Where the floating cable leaves the pool cleaner's body it gets bent thousands of times, and people pull the cleaner in by it. We need a sleeve that protects it there.

The cable is 11 mm thick. A clamp 10 mm wide presses it onto a rib about 2 mm wide. Both have half-round seats of 7 mm radius, each 0.6 mm closer to the axis than a 14 mm round would need. Take the clamp's middle as zero. Its screw posts leave 9.3 mm on each side of the cable's axis. Outward, the body's opening is 14.4 mm wide, and its outer edge lies about 33 mm from zero; beyond it there is free space. Someone lifting the whole cleaner by its cable, with 1 kg of dirt in it, puts 65 N on it. It need not seal, since the body is flooded. Chlorine and sun; 40,000 a year.

The sleeve has to be soft enough to bend with the cable and to grip it when squeezed, so I mould it in TPE.

The bore is 11.1 mm, so the cable can be threaded through. In the clamp the outside is 14 mm, and the saddles squeeze it by 0.6 mm a side, which presses the 1.5 mm wall onto the cable.

A collar 17 mm across stands on each side of the clamp, 10.2 mm apart, so the sleeve can't creep out. At 65 N, half a collar bears on the clamp with about 2 MPa. The cable itself is held only by friction, and that is to be tested wet. The collars clear the screw posts by 0.8 mm.

Outward, the sleeve stays 14 mm thick to 38 mm and then thins to 12.9 mm at its end, 70 mm out. Its stiffness fades along the way, so the cable bends in a curve and not at the body's edge.

The part in build123d (millimetres):

```python
"""Bend relief. Sleeve on the floating cable; z = 0 lies in the clamp, between its collars"""

import math
from build123d import *

CABLE_D = 11
RELIEF_D = 14
RELIEF_END = 70
ACROSS = Plane.XZ.location  # an outline's x and y become x and z; it grows toward -y


def outline(corners, inset=0.0):
    """A face from corners (x, y) or (x, y, radius), with its edges moved inward by inset."""
    if sum(a[0] * b[1] - b[0] * a[1] for a, b in zip(corners, [*corners[1:], corners[0]])) < 0:
        corners = corners[::-1]
    points, runs = [Vector(c[0], c[1]) for c in corners], []
    for k, corner in enumerate(corners):
        come, go = (points[k] - points[k - 1]).normalized(), (points[(k + 1) % len(points)] - points[k]).normalized()
        turn = math.atan2(come.cross(go).Z, come.dot(go))
        inward = Vector(-come.Y - go.Y, come.X + go.X).normalized()
        tip = points[k] + inward * (inset / math.cos(turn / 2))
        if len(corner) > 2 and corner[2]:
            radius = max(corner[2] - inset * math.copysign(1, turn), 0.5)
            back, sag = radius * abs(math.tan(turn / 2)), radius * (1 / math.cos(turn / 2) - 1)
            runs.append([tip - come * back, tip + inward * math.copysign(sag, turn), tip + go * back])
        else:
            runs.append([tip])
    edges = []
    for run, after in zip(runs, [*runs[1:], runs[0]]):
        edges += [Edge.make_three_point_arc(*run)] if len(run) > 1 else []
        edges.append(Edge.make_line(run[-1], after[0]))
    return Face(Wire(edges))


def half_section(corners, inset=0.0):
    """An outline in radius and z, to be revolved."""
    return outline(corners, inset).moved(ACROSS)


bore, r, collar = CABLE_D / 2 + 0.05, RELIEF_D / 2, RELIEF_D / 2 + 1.5
with BuildPart() as relief:
    revolve(half_section([(bore, -8), (collar, -8), (collar, -5.1), (r, -5.1), (r, 5.1), (collar, 5.1), (collar, 8), (r, 9), (r, 38), (bore + 0.9, RELIEF_END), (bore, RELIEF_END)]), Axis.Z)

result = relief.part
```
